Each side panel of a rail shuttle, 2 mm thick, is cut away at its lower corners, and a separate piece has to close the gap flush with it; a car has four such corners, which makes 240 a year. From the car's end face and the floor, the cut-out's edges lie 68 mm in and 114 mm up and meet in a 6 mm radius, and the panel's lower edge is 37 mm up. A flat steel post lies right behind, with an M5 thread 52 mm up and an M8 thread 90 mm up, both 36 mm in. Expect kicks and splashes.

The post backs the piece against kicks, so it can be a flat plate with no folds. I take 2 mm DC01, the panel's own thickness, so the faces line up. It is laser-cut and powder-coated against the splashes.

The outline is 65 × 74 mm. That leaves an even 2 mm gap to the panel at the side and above, with the lower edge 38 mm up and the outer one 1 mm inside the car's end. The corners have a 4 mm radius, which keeps the gap even round the cut-out's 6 mm corner.

The two holes are 5.5 and 9 mm, normal clearance for M5 and M8. Both lie 2.5 mm off the middle line, where the post's threads are.

CAD program (CadQuery, mm):

```python
"""Corner insert, drawn about its own middle: x toward the car's end, y up. The places in the constants count from the car's middle and the floor."""

import cadquery as cq

BODY_L = 1400
SKIN_T = 2
CLEAR = {3: 3.4, 4: 4.5, 5: 5.5, 6: 6.6, 8: 9, 10: 11, 12: 13.5}  # ISO 273 clearance holes
SEAM = 2
SIDE_X = BODY_L / 2 - 1
CORNER_Z = 114
CORNER_R = 6
CORNER_SCREW = (664, 52)
CORNER_BOLT = (664, 90)
CORNER_INSERT = (65, 74)
CORNER_INSERT_AT = (SIDE_X - CORNER_INSERT[0] / 2, CORNER_Z - SEAM - CORNER_INSERT[1] / 2)

plate = cq.Workplane("XY").box(*CORNER_INSERT, SKIN_T).edges("|Z").fillet(CORNER_R - SEAM)
for (x, z), m in ((CORNER_SCREW, 5), (CORNER_BOLT, 8)):
    plate = plate.cut(
        cq.Workplane("XY")
        .center(x - CORNER_INSERT_AT[0], z - CORNER_INSERT_AT[1])
        .circle(CLEAR[m] / 2)
        .extrude(SKIN_T, both=True)
    )

result = plate
```
